A four-rotor drone lands on one foot under each motor. The foot hangs from the motor's mounting plate, whose top face is 41 mm above the ground. From the motor's axis, x outward along the arm, the plate runs from -24 to 30 mm, is 38 mm wide and 4.5 mm thick, and has 6 mm corners. An 18 mm wide tongue leaves it inboard, with a 3.5 mm fillet on each side, and thickens to 8 mm at x = -28.5. Threaded M3 holes lie at (-3, ±14), and 10 mm vents at (±16, 0). Four screw heads, 7.6 mm across and 2.2 mm high, hang under the plate at (±10.6, ±10.6). A hard landing may put 125 N on one foot, on paving, and should not jar the motor. Water must not collect inside. 1,600 are made a year.

Landing on paving without jarring the motor calls for something soft, and 1,600 a year pay for a mould, so the foot is injection moulded in TPU.

It is a hollow shoe and leg with walls of about 1.8 mm. The shoe surrounds the plate with 0.5 mm of play at its rim and 0.26 mm at the plate's underside, and covers the screw heads, and a notch lets the tongue out. The leg stands outboard, its tip between x = 9 and 25. Each section is larger than the one below, and the shoe has 3° of draft, so the part leaves a mould that opens vertically, without side slides.

A cross rib at x = 18.5, right above the tip, carries the landing force up to the plate. It is 2.6 mm thick at its top and meets about 29 mm of plate beside the vent, so 125 N presses it with under 2 MPa. Buckling sets its thickness: on average it is 2.96 mm thick and 28 mm wide between the side walls, and in TPU with a modulus of about 50 MPa such a rib holds 4.3 x 50 x 2.96³ / 28 = 199 N. A rib 1.2 mm thick at its top would average 1.56 mm, hold only 29 N and fold in a hard landing. The rib is thicker than the walls it meets, so it may leave shallow sink marks on the leg's sides, which do no harm.

Two bosses take the M3 screws, their heads sunk in 6.2 mm bores. At 8.8 mm across, the bosses clear the two inboard screw heads under the plate by 0.13 mm and leave 1.3 mm of wall round the bores; at 9.4 mm they would run 0.17 mm into the heads. Two 2.5 mm holes through the tip drain the leg, one on each side of the rib, at x = 14 and 21.5. With the first alone, water would collect in the narrow pocket outboard of the rib.

The part in CadQuery (millimetres):

```python
"""Foot."""

import math
import cadquery as cq

CLEAR = {2: 2.4, 3: 3.4, 4: 4.5, 5: 5.5}
PLATE_GAP = 42
DECK_Z = 18  # top of the lower plate of the drone's frame, above the ground
ROOF_Z = DECK_Z + PLATE_GAP  # underside of the frame's top plate
ARM_W = 18
ARM_H = 15
ROOT_ROOF = 4
ARM_Z = ROOF_Z - ROOT_ROOF - ARM_H  # underside of the arms, seat of the motors
PAD_FROM, PAD_TO, PAD_W, PAD_T, PAD_CORNER, PAD_FILLET = -24, 30, 38, 4.5, 6, 3.5
FOOT_WALL, FOOT_PLAY, FOOT_DRAFT = 1.8, 0.5, 3
SHOE_Z, SHOE_ROUND, TIP_ROUND = 23, 4.5, 3.5  # underside of the shoe round the motor mount, and the rounds of shoe and tip
LEG_ROWS = [(0, 9, 25, 17, 5, 1.1), (8, 7, 27.5, 23, 5.5, 1.1), (15, 4, 29.5, 29, 6, 1.2), (21, -1, 30.6, 34.5, 7, 1.6), (27, -12, 31.2, 38, 7.5, 2.5)]  # z, x from, x to, width, corner, walls at the back
FOOT_SCREWS = [(-3, -14), (-3, 14)]
FOOT_BOSS_D, FOOT_BORE_D, FOOT_SEAT_T = 8.8, 6.2, 3.5  # the bosses just clear the motor's screw heads
FOOT_RIB_X, FOOT_RIB_T, FOOT_DRAINS_X, FOOT_DRAIN_D = 18.5, 2.6, (14, 21.5), 2.5  # a rib that doesn't buckle in a hard landing, and a drain on each side of it
CORE_DRAFT = 1


def rounded_outline(z, x0, x1, w, r):
    face = cq.Face.makePlane(w, x1 - x0)
    face = face.fillet2D(r, face.Vertices())
    return face.moved(cq.Location((x0 + x1) / 2, 0, z)).outerWire()


def foot_body(wall):
    """The foot's outside, or with a wall the room in it."""
    rim, lean = FOOT_PLAY + FOOT_WALL - wall, (ARM_Z - SHOE_Z - wall) * math.tan(math.radians(FOOT_DRAFT))
    shoe = [(z, PAD_FROM - out, PAD_TO + out, PAD_W + 2 * out, PAD_CORNER + out) for z, out in ((SHOE_Z + wall, rim - lean), (ARM_Z, rim))]
    leg = [(max(z, wall), x0 + back * wall, x1 - wall, w - 2.2 * wall, r - wall) for z, x0, x1, w, r, back in LEG_ROWS]
    body = cq.Workplane("XY")
    for rows, edge in ((shoe, SHOE_ROUND), (leg, TIP_ROUND)):
        section = cq.Workplane(obj=cq.Solid.makeLoft([rounded_outline(*row) for row in rows]))
        body = body.union(section.faces("<Z").edges().fillet(edge - wall))
    return body


def taper(height, draft=CORE_DRAFT):
    return height * math.tan(math.radians(draft))


def foot_bores():
    """Where the two screw heads sit."""
    seat = ARM_Z - PAD_T - FOOT_SEAT_T
    return (
        cq.Workplane("XY")
        .pushPoints(FOOT_SCREWS)
        .circle(FOOT_BORE_D / 2 + taper(seat))
        .extrude(seat, taper=CORE_DRAFT)
    )


def foot_room():
    """The room in the foot, round its bosses and rib, with the screw holes, the drains and the notch for the mount's tongue."""
    ledge = ARM_Z - PAD_T

    notch_w, notch_h = ARM_W + 2 * PAD_FILLET + 1, PAD_T + FOOT_PLAY
    notch_low = notch_w / 2 - taper(notch_h, FOOT_DRAFT)
    notch = (
        cq.Workplane("YZ")
        .workplane(offset=PAD_FROM - 2 * FOOT_WALL)
        .polyline([
            (-notch_w / 2, ARM_Z),
            (-notch_low, ARM_Z - notch_h),
            (notch_low, ARM_Z - notch_h),
            (notch_w / 2, ARM_Z),
        ])
        .close()
        .extrude(4 * FOOT_WALL)
    )

    boss_d = FOOT_BOSS_D + 2 * taper(ledge)  # at the ground
    bosses = (
        cq.Workplane("XY")
        .pushPoints([(x, y + math.copysign(FOOT_BOSS_D / 2, y)) for x, y in FOOT_SCREWS])
        .slot2D(FOOT_BOSS_D + boss_d, boss_d, 90)
        .extrude(ledge, taper=CORE_DRAFT)
    )

    rib_low = FOOT_RIB_T / 2 + taper(ledge, 0.6)
    rib = (
        cq.Workplane("XZ")
        .polyline([
            (FOOT_RIB_X - rib_low, 0),
            (FOOT_RIB_X + rib_low, 0),
            (FOOT_RIB_X + FOOT_RIB_T / 2, ledge),
            (FOOT_RIB_X - FOOT_RIB_T / 2, ledge),
        ])
        .close()
        .extrude(PAD_W, both=True)
    )

    screws = (
        cq.Workplane("XY")
        .workplane(offset=ledge - FOOT_SEAT_T)
        .pushPoints(FOOT_SCREWS)
        .circle(CLEAR[3] / 2)
        .extrude(FOOT_SEAT_T, taper=-CORE_DRAFT)
    )
    drains = (
        cq.Workplane("XY")
        .pushPoints([(x, 0) for x in FOOT_DRAINS_X])
        .circle(FOOT_DRAIN_D / 2)
        .extrude(2 * FOOT_WALL)
    )
    return foot_body(FOOT_WALL).union(notch).cut(bosses).cut(rib).union(screws).union(drains)


foot = foot_body(0).cut(foot_room()).cut(foot_bores())

result = foot
```
